Each end of a scissor pivot has to be hidden by a cap, two to a pair, so 1,000,000 a year. The cap goes into a plastic boss and must stay put without play at any angle of fitting; it carries no working load. Measured from the plane where the blades meet, the boss has a 14 mm bore from the blade's face at 2 mm up to 4.7 mm, then a recess 18.7 mm across up to the boss's outer face at 5.5 mm. Inside, pivot parts up to 10 mm across reach 4.4 mm high and, at one of the two ends, turn relative to the cap. Fingers brush over the outside.

At a million a year I want one moulding that serves both ends and drops in at any angle, so the cap is round and injection moulded in PP.

A skirt of 13.7 mm enters the bore, and six ribs on it measure 14.3 mm across. They crush by 0.15 mm a side, so scatter in the bore is taken up by the ribs and not by the whole skirt. The ribs have a 0.7 mm lead-in. The 18.5 mm flange has 0.1 mm of room all round and does not grip.

The skirt is 2.1 mm long and ends 0.6 mm above the blade. That leaves room for the gate mark, which sits on a small pad inside the skirt, midway between two ribs. The pad still leaves 11.1 mm clear for the turning parts.

The top is up to 1.2 mm thick. Outside, a crowned ring surrounds a 12 mm disc with a fine raised grain.

The model, in CadQuery:

```python
"""Cap. A crowned ring round a grained disc, on a ribbed skirt that is pressed into the boss."""

from math import hypot
import cadquery as cq

face_z = 5.5  # outer face of each boss
cap_d, disc_d, disc_h, ring_crown = 18.5, 12, 0.3, 0.25
cap_t = 1.2
recess_z = face_z - 0.8
bore_d = 14
skirt_d, skirt_t, skirt_h = bore_d - 0.3, 0.7, 2.1  # the cap's skirt ends 0.6 short of the blade, as room for the gate's vestige
crush_ribs, crush_arc, crush, crush_lead = 6, 12, 0.3, 0.7  # its ribs: count, degrees wide, how much larger than the bore, lead-in
gate_pad_d, gate_bearing = 1.2, (360 / crush_ribs + crush_arc) / 2  # a pad inside the skirt, midway between two ribs, takes the gate
gate_spot = (skirt_d / 2 - skirt_t, 0, recess_z - skirt_h)  # before its turn to the bearing
grain_pitch, grain_size, grain_stagger, grain_angle = (2.2, 0.7), (2, 0.6, 0.07), 0.4, -55


def stud(length, width, height):
    """One lens-shaped grain of a texture, rooted under the face that it stands on."""
    return (
        cq.Workplane("XY", origin=(0, 0, -height / 4))
        .ellipse(length / 2, width / 2)
        .workplane(offset=height * 5 / 4)
        .ellipse(length / 3, width / 6)
        .loft()
        .val()
    )


top, end, crest = recess_z + cap_t, recess_z - skirt_h, (bore_d + crush) / 2
spots = [((column + row * grain_stagger % 1) * grain_pitch[0], row * grain_pitch[1]) for row in range(-8, 9) for column in range(-3, 3)]

cap = (
    cq.Workplane("XZ")
    .polyline([
        (disc_d / 2, top - disc_h), (disc_d / 2 - 0.2, top), (0, top), (0, recess_z), (skirt_d / 2 - skirt_t, recess_z),
        (skirt_d / 2 - skirt_t + 0.05, end), (skirt_d / 2, end), (skirt_d / 2, recess_z), (cap_d / 2, recess_z), (cap_d / 2, top - disc_h),
    ])
    .threePointArc(((cap_d + disc_d) / 4, top - disc_h + ring_crown), (disc_d / 2, top - disc_h))
    .close()
    .revolve(360, (0, 0), (0, 1))
)

gate_pad = cq.Workplane("XY", origin=gate_spot).circle(gate_pad_d / 2).extrude(skirt_h)
cap = cap.union(gate_pad.rotate((0, 0, 0), (0, 0, 1), gate_bearing))

rib = (
    cq.Workplane("XZ")
    .polyline([(skirt_d / 2, end), (crest, end + crush_lead), (crest, recess_z), (skirt_d / 2, recess_z)])
    .close()
    .revolve(crush_arc, (0, 0), (0, 1))
)
for k in range(crush_ribs):
    cap = cap.union(rib.rotate((0, 0, 0), (0, 0, 1), k * 360 / crush_ribs))

grain = stud(*grain_size)
grains = (
    cq.Workplane("XY", origin=(0, 0, top))
    .pushPoints([(x, y) for x, y in spots if hypot(abs(x) + grain_size[0] / 2, y) < disc_d / 2 - 0.25])
    .eachpoint(lambda loc: grain.moved(loc), useLocalCoordinates=True)
    .rotate((0, 0, 0), (0, 0, 1), grain_angle)
)

result = cap.union(grains)
```
